The rear of a welded robot pedestal is open so that a fitter can reach the wiring from behind. This part frames that opening, stiffens the rear and carries a removable panel.

It stands between two steel side walls 588 mm apart, and between floor level and a top plate 320 mm above. Measured from the middle of that area, the panel's four M6 screws sit at x = ±266, y = ±136 mm. They reach 6 mm past the panel's inner face.

The fitter needs at least 450 × 200 mm clear. The robot pushes the top edge sideways with up to 2 kN. Foundry air, with spray. We build 400 pedestals a year.

A flat frame does both jobs: it braces the side walls and holds the panel. It is laser-cut from S235, which welds well to the walls, and fills the full 588 × 320 mm.

The window is 480 × 220 mm with 20 mm corners. It leaves uprights 54 mm wide and rails 50 mm high. Taken as a portal, 270 mm high between the rails' centrelines, the side load bends each corner with 2,000 N × 270 mm / 4 = 135 Nm. In the 6 mm rail, that is 135,000 / 2,500 mm³ = 54 MPa, against a yield point of 235 MPa.

The same 6 mm gives the M6 screws a thread as long as their diameter, so no nuts are needed and the screw tips end flush. The threads stand in the frame's corners, 45 mm from the window. They are tapped after cutting.

The model, in CadQuery:

```python
"""Door frame."""

import cadquery as cq


def corners(u, v, about=(0, 0)):
    return [(about[0] + a * u, about[1] + b * v) for a, b in ((1, 1), (-1, 1), (-1, -1), (1, -1))]


PEDESTAL_HEIGHT = 350
TOP_THICKNESS = 30
WALL_HALF = 300
WALL_THICKNESS = 6
WALL_HEIGHT = PEDESTAL_HEIGHT - TOP_THICKNESS
DOOR_WINDOW = (480, 220)
PANEL_SCREWS = corners(266, 136)

window = cq.Sketch().rect(*DOOR_WINDOW).vertices().fillet(20)

frame = (
    cq.Workplane("XY")
    .box(2 * (WALL_HALF - WALL_THICKNESS), WALL_HEIGHT, WALL_THICKNESS, centered=(True, True, False))
    .faces(">Z")
    .workplane()
    .placeSketch(window)
    .cutThruAll()
    .faces(">Z")
    .workplane()
    .pushPoints(PANEL_SCREWS)
    .hole(6)
)

result = frame
```
